Between the frame and the folding joint of each front arm of a cargo drone we need a short fixed link, 120 a year. It enters a 63.9 bore, 90 deep, in the frame's node, and a 63.9 bore, 66 deep, in the joint. The two mouths face each other 118 apart on one axis. M5 bolts cross both bores level, 12 above and below the axis, 23 from the floor of the node's bore and 56 from the floor of the joint's. Two 9 mm power leads and a 4 mm signal cable must run through it. At full thrust 650 N push up, 845 from the node's mouth. It stands in rain and sun.

Leads have to pass and the load is mostly bending, so a tube is the obvious shape: 63.5 outside, which leaves 0.2 all round for glue. Its length is 90 + 118 + 66 = 274.

The wall is the real choice. The node's mouth sees 650 x 0.845 = 549 N m. With a 1.6 wall the section modulus is 4,697 mm³, so the stress is 117 MPa, well under the 276 or so at which 6061-T6 yields. A 1.0 wall would reach 182 MPa, which is high for a load that varies through each flight.

It is sawn from stock tube. The 5.5 cross holes, at 23 and 218 from the node's end, are drilled in a jig from both sides, so that they line up with both neighbours. They sit 12 from mid height, where bending stresses them little.

The part in CadQuery (millimetres):

```python
"""Front stub."""

import cadquery as cq

FRONT_REACH = 845   # rotor axis to the mouth of its node
HINGE_REACH = 655   # rotor axis to the stop faces of its hinge
TUBE_D = 63.5
STUB_WALL = 1.6
CLEAR = {3: 3.4, 4: 4.5, 5: 5.5, 6: 6.6, 8: 9}
NODE_BOLT_X = -67
CROSS_BOLT_Z = (-12, 12)
STUB_IN_NODE = 90
STUB_IN_ROOT = 66
ROOT_L = 72
ROOT_BOLT_X = -62


def tube(d, wall, length):
    """Stock tube along x, from 0."""
    return cq.Workplane("YZ").circle(d / 2).circle(d / 2 - wall).extrude(length)


def stub_bolts(length):
    return STUB_IN_NODE + NODE_BOLT_X, length - STUB_IN_ROOT + ROOT_L + ROOT_BOLT_X


length = FRONT_REACH - HINGE_REACH + STUB_IN_NODE - (ROOT_L - STUB_IN_ROOT)

bolt_holes = (
    cq.Workplane("XZ")
    .pushPoints([(x, z) for x in stub_bolts(length) for z in CROSS_BOLT_Z])
    .circle(CLEAR[5] / 2)
    .extrude(TUBE_D, both=True)
)

result = tube(TUBE_D, STUB_WALL, length).cut(bolt_holes)
```
